This cover closes the left flank and rear corner of a pavement robot, 100 a year, against rain, sun and kicks. Measured from the ground under the middle of the robot's middle axle, the body's side lies 260 mm out, turns onto the tail, 428 mm back, with a 78 mm radius, and rolls under at the bottom with 45 mm; a nose cover begins 126 mm forward, a tail panel 434 mm wide fills the rear from 252 mm up with 55 mm corners, and a lower rear piece ends 130 mm from the centre. A deck at 214 mm and a light strip at 496 mm bound it below and above, and the frame's edge stands 256.5 mm out. Brackets are bonded inside it afterwards, and no mould for large injected parts can be paid.

At about 550 mm long and 280 high, with a hundred wanted a year, this is a job for one heated sheet over one raised tool. ASA keeps its colour and toughness in sunlight and needs no paint.

The sheet is 2.5 mm thick. The frame's edge leaves 3.5 mm behind the outer face, so 1 mm remains for the scatter of formed sheet.

Flank, rear corner and the return toward the tail are one piece, which leaves no seam at the corner that gets knocked. Under the tail panel the return runs on to the lower rear piece. A router trims the outline with 1.5 mm gaps to the other covers, wide enough that edges don't touch when the plastic grows in the sun. Along the hem runs a recess 5 mm deep. There are no holes: the bonded brackets take all the screws, so nothing shows outside.

The model, in CadQuery:

```python
"""Left panel."""

import math
import cadquery as cq

HALF_W, TAIL_Y, SEAM_Y, CHEEK_Y = 260, -428, 125, 40
TAIL_BOW, CHEEK_BOW, TAIL_CORNER = 1500, 3500, 78
BELLY_Z, BELLY_EDGE, HEM_Z = 206, 45, 214
WALL = 2.5
BOND = 0.1
GAP = 1.5
WAIST_Z = 496
SCOOP_SPAN, SCOOP_Z, SCOOP_DEPTH = (-332, 84), 266, 5
TAIL_HALF = 217
TAIL_SPAN = (252, 536)
TAIL_R = 55
VALANCE_HALF = 131


def oblong(u0, u1, v0, v1, r):
    points = [(u0, v0), (u1, v0), (u1, v1), (u0, v1), (u0, v0)]
    return cq.Sketch().polygon(points).vertices().fillet(r)


def block(x0, x1, y0, y1, z0, z1):
    return (
        cq.Workplane("XY")
        .box(x1 - x0, y1 - y0, z1 - z0, centered=False)
        .translate((x0, y0, z0))
    )


def skin(inset=0):
    """The right half of the body from the tail to just past the seam, inset all round."""
    side = HALF_W - inset
    front = SEAM_Y + 60
    cheek_x = HALF_W - CHEEK_BOW + math.sqrt((CHEEK_BOW - inset) ** 2 - (front - CHEEK_Y) ** 2)

    def tail(x):
        return TAIL_Y + TAIL_BOW - math.sqrt((TAIL_BOW - inset) ** 2 - x**2)

    return (
        cq.Workplane("XY", origin=(0, 0, BELLY_Z + inset))
        .moveTo(0, tail(0))
        .threePointArc((side / 2, tail(side / 2)), (side, tail(side)))
        .lineTo(side, CHEEK_Y)
        .tangentArcPoint((cheek_x, front), relative=False)
        .lineTo(0, front)
        .close()
        .extrude(350)
        .edges("|Z")
        .edges(cq.selectors.NearestToPointSelector((side, tail(side), BELLY_Z + inset + 175)))
        .fillet(TAIL_CORNER - inset)
        .faces("<Z")
        .edges("not(<X or >Y)")
        .fillet(BELLY_EDGE - inset)
    )


def flank_form(inset=0):
    """The right flank with the scoop along its hem."""
    (y0, y1), grow = SCOOP_SPAN, inset * 0.3
    body = skin(inset)

    deep = oblong(y0 + 56 - grow, y1 - 56 + grow, 150, SCOOP_Z - 16 + grow, 14)
    floor = oblong(y0 + 16 - grow, y1 - 16 + grow, 150, SCOOP_Z - 16 + grow, 14)
    rim = oblong(y0 - 7 - grow, y1 + 7 + grow, 150, SCOOP_Z + 7 + grow, 37)
    scoop = (
        cq.Workplane("YZ", origin=(HALF_W - 49 - inset, 0, 0))
        .placeSketch(
            deep,
            floor.moved(cq.Location(cq.Vector(0, 0, 40))),
            rim.moved(cq.Location(cq.Vector(0, 0, 53))),
        )
        .loft(ruled=True)
        .cut(body.translate((-SCOOP_DEPTH, 0, 0)))
    )

    return body.intersect(
        block(100, 300, -500, SEAM_Y + 30, HEM_Z - 4.5 - inset / 5, WAIST_Z + 20)
    ).cut(scoop)


def side_panel():
    tail_opening = (
        block(
            -TAIL_HALF - GAP, TAIL_HALF + GAP,
            -460, -380,
            TAIL_SPAN[0] - GAP, TAIL_SPAN[1] + GAP,
        )
        .edges("|Y")
        .fillet(TAIL_R + GAP)
    )
    return (
        flank_form()
        .cut(flank_form(WALL))
        .intersect(
            block(VALANCE_HALF + GAP / 2, 300, -500, SEAM_Y - GAP / 2, HEM_Z + BOND, WAIST_Z - BOND)
        )
        .cut(tail_opening)
    )


def make_left_panel():
    return side_panel().mirror("YZ")


result = make_left_panel()
```
